In a stacked home battery, the top unit's battery plug lies close under an earthed steel deck. This part insulates the deck from the plug's live screws.

- Live screws: two, 12 mm to either side of the plug's middle along its length. Their washers are 11 mm across, and their heads end 4.3 mm below the deck.
- Voltage: up to 234 V DC. Bare live metal needs 5.5 mm of air to earthed metal, or solid insulation between.
- Cover the plug's whole body, 27 x 101 mm, also if the part is set 3 mm off the middle.
- Leave at least 3 mm free above the screw heads.
- The deck's underside is flat for 30 mm to one side of the plug's middle and 32 mm to the other.
- The part has to stay up while the plug is brought up from below.
- Flame class V0; 20,000 a year.

The gap of 4.3 mm is short of the 5.5 mm needed in air, so solid insulation has to lie between screws and deck. A flat sheet does it. I cut it from flame-retardant polycarbonate on a steel-rule die and glue it to the deck, which needs no holes that would let a spark through.

At 0.8 mm thick it leaves 4.3 - 0.8 = 3.5 mm above the screw heads.

The sheet measures 48 x 110 mm. Across the plug it reaches 24 mm from its own middle. Set 3 mm off, it still passes the edge of the washers by 24 - 3 - 5.5 = 15.5 mm, so the way round its edge is far longer than 5.5 mm. Lengthwise it covers the 101 mm body with 4.5 mm over at each end. It also stays inside the deck's flat area. The corners have a 4 mm radius, so that they do not catch and start to peel.

CAD program (build123d, mm):

```python
"""Contact shield."""

from build123d import *

COVER_T = 0.8
CUT = Mode.SUBTRACT
MIDDLE = ((0, 0),)


def level(z):
    return Plane.XY.offset(z)


def plates(plane, w, h, r=0, at=MIDDLE):
    with BuildSketch(plane) as sketch:
        with Locations(*at):
            if 2 * r >= min(w, h):
                SlotOverall(max(w, h), min(w, h), rotation=0 if w > h else 90)
            elif r:
                RectangleRounded(w, h, r)
            else:
                Rectangle(w, h)
    return sketch.sketch


def discs(plane, d, at=MIDDLE):
    with BuildSketch(plane) as sketch:
        with Locations(*at):
            Circle(d / 2)
    return sketch.sketch


size = (48, 110, 4)
t = COVER_T
holes = ()
windows = ()

with BuildPart() as piece:
    extrude(plates(level(0), *size), t)
    for window, at in windows:
        extrude(plates(level(0), *window, at=at), t, mode=CUT)
    for d, at in holes:
        extrude(discs(level(0), d, at), t, mode=CUT)

result = piece.part
```
